A zinc furnace's heating chamber, 504 x 744 mm inside its case, has to be closed at the top round the iron pot that hangs through it. The cover rests on insulating walls 75 mm thick, whose tops lie 48 mm below the steel deck; the deck's screws reach 6 mm down from it, and the case's side flanges overhang the chamber, so the cover has to come in from one end before the pot is lowered. At this level the pot measures about 243 x 508 mm with corners of nearly 60 mm radius, narrows downward by 1.5° a side and runs 400 K above room temperature; 20 covers a year are needed.

Heat would rise past the pot to the deck, so the chamber gets a lid of ceramic fibre board with an opening for the pot.

The height decides the thickness. Of the 48 mm above the walls, the deck's screws take 6. A 40 mm board leaves 8 mm of air under the deck and 2 mm under the screw tips.

The opening is 247 x 512 mm with 60 mm corners, about 2 mm larger than the pot on each side at the board's top. Hot, the pot grows 508 x 11e-6 x 400 = 2.2 mm in length, or 1.1 mm at each end, so it doesn't press on the brittle board.

The board bears on 74 mm of wall all round and reaches at most 54 mm further to the pot's straight sides, so it needs no hangers. It is one piece, sawn to 502 x 742 mm, with the opening routed. At the chamber's own 504 x 744 mm it would have no play, and a brittle board can jam or break its edges as it slides in. It is set with 1 mm free on every side, which keeps the opening centred on the pot.

The model, in build123d:

```python
"""Roof lining."""

from functools import cache
from build123d import *

def span(size):
    """A size is (from, to), or a width about zero."""
    return tuple(sorted(size)) if isinstance(size, tuple) else (-size / 2, size / 2)


def block(x, y, z, radius=0, along=Axis.Z, mode=Mode.ADD):
    """A box between limits; radius rounds the edges that run along one axis."""
    (x0, x1), (y0, y1), (z0, z1) = span(x), span(y), span(z)
    solid = Solid.make_box(x1 - x0, y1 - y0, z1 - z0, Plane((x0, y0, z0)))
    add(solid.fillet(radius, solid.edges().filter_by(along)) if radius else solid, mode=mode)


def pocket(x, y, z, radius=0, along=Axis.Z):
    block(x, y, z, radius, along, Mode.SUBTRACT)


FURNACE_WIDTH = 510
FURNACE_LENGTH = 750
FURNACE_SHEET = 3
POT_WIDTH = 205
POT_LENGTH = 470
POT_WALL = 20
LINED_X, LINED_Y = FURNACE_WIDTH / 2 - FURNACE_SHEET, FURNACE_LENGTH / 2 - FURNACE_SHEET
ROOF_LINING = 40


@cache
def make_roof_lining():
    with BuildPart() as piece:
        block(2 * LINED_X - 2, 2 * LINED_Y - 2, (0, ROOF_LINING))  # 1 free on every side, to slide into the case
        pocket(POT_WIDTH + 2 * POT_WALL + 2, POT_LENGTH + 2 * POT_WALL + 2, (0, ROOF_LINING), 60)
    return piece.part


result = make_roof_lining()
```
